This part carries power between four SPA belts and a 2517 taper bush on a machine's shaft. Distances run along the axis from the bush's wide end, positive toward its narrow end.

- Bush: 85.7 mm across at 0, 8 degrees included, 44.5 mm long.
- Bush screws: 1/2 in BSW, along the axis on an 82.6 mm circle, half in each part, driven from the wide end. Those at 0 and 180 degrees thread into this part; the one at 90 degrees pushes against it for release.
- Belts: centred at -10, 5, 20 and 35 mm on a 140 mm datum diameter; ISO 4183 grooves, 38 degrees.
- Loads: belt pulls of 2,200 and 500 N; 19 N/mm2 from the bush.
- Speed: 3,400 rpm, G6.3, balanced statically.
- Room: 75 mm wide; 3.8 kg.
- Surroundings: dry and dusty, after a year in an unheated store.
- Quantity: 3,000 a year, from a foundry with a machine shop.

The bush tries to burst the hub. The least iron that resists it is 9.6 mm, at a balance hole beside the last groove. Hoop stress there is about 19 x 40.3 / 9.6 = 80 N/mm2, against a nominal 200 for grey iron GJL-200.

A sand casting leaves less to cut away than steel bar. It is turned all over, then phosphated, which is thin enough to leave the taper's fit alone.

The belts need 65 mm of width and the bush only 45. A recess 106 mm across and 20 mm deep takes out the rest, gives access to the screws and leaves 5.95 mm under the first groove. The other face is flush.

The half holes are drilled in full metal before the taper is bored, so the drill can't wander. The release hole is blind, to give its screw a floor. It unbalances the part by 484 g mm, and two 10 mm holes opposite, in the flush face, bring that down to about 9.

The part in CadQuery (millimetres):

```python
"""Pulley. The axis is z; the recessed face lies on z = 0, the flush face on z = WIDTH.

The bush's wide end, which is 0 in the brief, lies on z = RECESS_DEPTH, 20 mm up; both count the same way.
"""

import math
import cadquery as cq

DATUM_D = 140
GROOVES = 4
GROOVE_PITCH = 15
GROOVE_EDGE = 10  # face to the middle of the first groove
GROOVE_WIDTH = 11  # at the datum diameter
GROOVE_ANGLE = 38
GROOVE_RISE = 2.75  # datum line to the rib tops
GROOVE_DEPTH = 13.8
ROOT_R = 1
RIB_R = 0.3
RIM_CHAMFER = 0.5
HUB_L = 45
TAPER_D = 85.7  # at the recess floor
TAPER_ANGLE = 8
BORE_CHAMFER = 0.8
HOLE_CIRCLE = 82.6
SCREW_D = 12.7  # 1/2 in BSW
SCREW_ANGLES = (0, 180)
JACK_D = 13  # plain half hole that the jacking screw bottoms in
JACK_DEPTH = 24
JACK_ANGLE = 90
MOUTH_D = 14  # 90 degree countersink of the three half holes
DRILL_POINT = 118
RECESS_D = 106
RECESS_R = 1.2
RECESS_CHAMFER = 1
BALANCE_D = 10
BALANCE_DEPTH = 8
BALANCE_CIRCLE = 100  # midway between taper and groove roots
BALANCE_SPREAD = 15
OUTSIDE_D = DATUM_D + 2 * GROOVE_RISE
ROOT_D = OUTSIDE_D - 2 * GROOVE_DEPTH
WIDTH = 2 * GROOVE_EDGE + (GROOVES - 1) * GROOVE_PITCH
GROOVE_PLACES = [GROOVE_EDGE + k * GROOVE_PITCH for k in range(GROOVES)]
RECESS_DEPTH = WIDTH - HUB_L
FLANK_SLOPE = math.tan(math.radians(GROOVE_ANGLE / 2))
TOP_WIDTH = GROOVE_WIDTH + 2 * GROOVE_RISE * FLANK_SLOPE
ROOT_WIDTH = TOP_WIDTH - 2 * GROOVE_DEPTH * FLANK_SLOPE
TAPER_SLOPE = math.tan(math.radians(TAPER_ANGLE / 2))
NARROW_D = TAPER_D - 2 * HUB_L * TAPER_SLOPE
POINT_SLOPE = math.tan(math.radians(DRILL_POINT / 2))
HOLE_ANGLES = (*SCREW_ANGLES, JACK_ANGLE)
BALANCE_ANGLES = [JACK_ANGLE + 180 + side * BALANCE_SPREAD for side in (-1, 1)]


def circles(part, *diameters):
    return part.edges("%CIRCLE").filter(lambda e: any(abs(2 * e.radius() - d) < 0.01 for d in diameters))


def polar(diameter, angle, z):
    a = math.radians(angle)
    return cq.Vector(diameter / 2 * math.cos(a), diameter / 2 * math.sin(a), z)


def hole_place(angle):
    return polar(HOLE_CIRCLE, angle, RECESS_DEPTH)


def balance_place(angle):
    return polar(BALANCE_CIRCLE, angle, WIDTH)


def drilled(diameter, depth):
    """Blind hole with a drill point, from the origin up."""
    r = diameter / 2
    return (
        cq.Workplane("XZ")
        .polyline([(0, 0), (r, 0), (r, depth), (0, depth + r / POINT_SLOPE)])
        .close()
        .revolve(360, (0, 0, 0), (0, 1, 0))
    )


pulley = cq.Workplane("XY").circle(OUTSIDE_D / 2).extrude(WIDTH)
pulley = pulley.edges("%CIRCLE").chamfer(RIM_CHAMFER)

# Belt grooves
groove = (
    cq.Workplane("XZ")
    .polyline(
        [
            (OUTSIDE_D / 2, -TOP_WIDTH / 2),
            (OUTSIDE_D / 2, TOP_WIDTH / 2),
            (ROOT_D / 2, ROOT_WIDTH / 2),
            (ROOT_D / 2, -ROOT_WIDTH / 2),
        ]
    )
    .close()
    .revolve(360, (0, 0, 0), (0, 1, 0))
)
for z in GROOVE_PLACES:
    pulley = pulley.cut(groove.translate((0, 0, z)))
pulley = circles(pulley, ROOT_D).fillet(ROOT_R)
pulley = (
    circles(pulley, OUTSIDE_D)
    .filter(lambda e: 2 * RIM_CHAMFER < e.Center().z < WIDTH - 2 * RIM_CHAMFER)
    .fillet(RIB_R)
)

# Recess
recess = cq.Workplane("XY").circle(RECESS_D / 2).extrude(RECESS_DEPTH).faces(">Z").edges().fillet(RECESS_R)
pulley = pulley.cut(recess)
pulley = circles(pulley.faces("<Z"), RECESS_D).chamfer(RECESS_CHAMFER)

# Taper bore
pulley = pulley.cut(cq.Solid.makeCone(TAPER_D / 2, NARROW_D / 2, HUB_L, cq.Vector(0, 0, RECESS_DEPTH)))
pulley = circles(pulley, TAPER_D, NARROW_D).chamfer(BORE_CHAMFER)

# Half threads for the bush's two set screws
screw = cq.Workplane("XY").circle(SCREW_D / 2).extrude(HUB_L)
for angle in SCREW_ANGLES:
    pulley = pulley.cut(screw.translate(hole_place(angle)))

# Blind half hole for jacking the bush out
pulley = pulley.cut(drilled(JACK_D, JACK_DEPTH).translate(hole_place(JACK_ANGLE)))

# Lead-in for the screws
for angle in HOLE_ANGLES:
    pulley = pulley.cut(cq.Solid.makeCone(MOUTH_D / 2, 0, MOUTH_D / 2, hole_place(angle)))

# Balance holes, opposite the jacking hole
balance = drilled(BALANCE_D, BALANCE_DEPTH).rotate((0, 0, 0), (1, 0, 0), 180)
for angle in BALANCE_ANGLES:
    pulley = pulley.cut(balance.translate(balance_place(angle)))

result = pulley
```
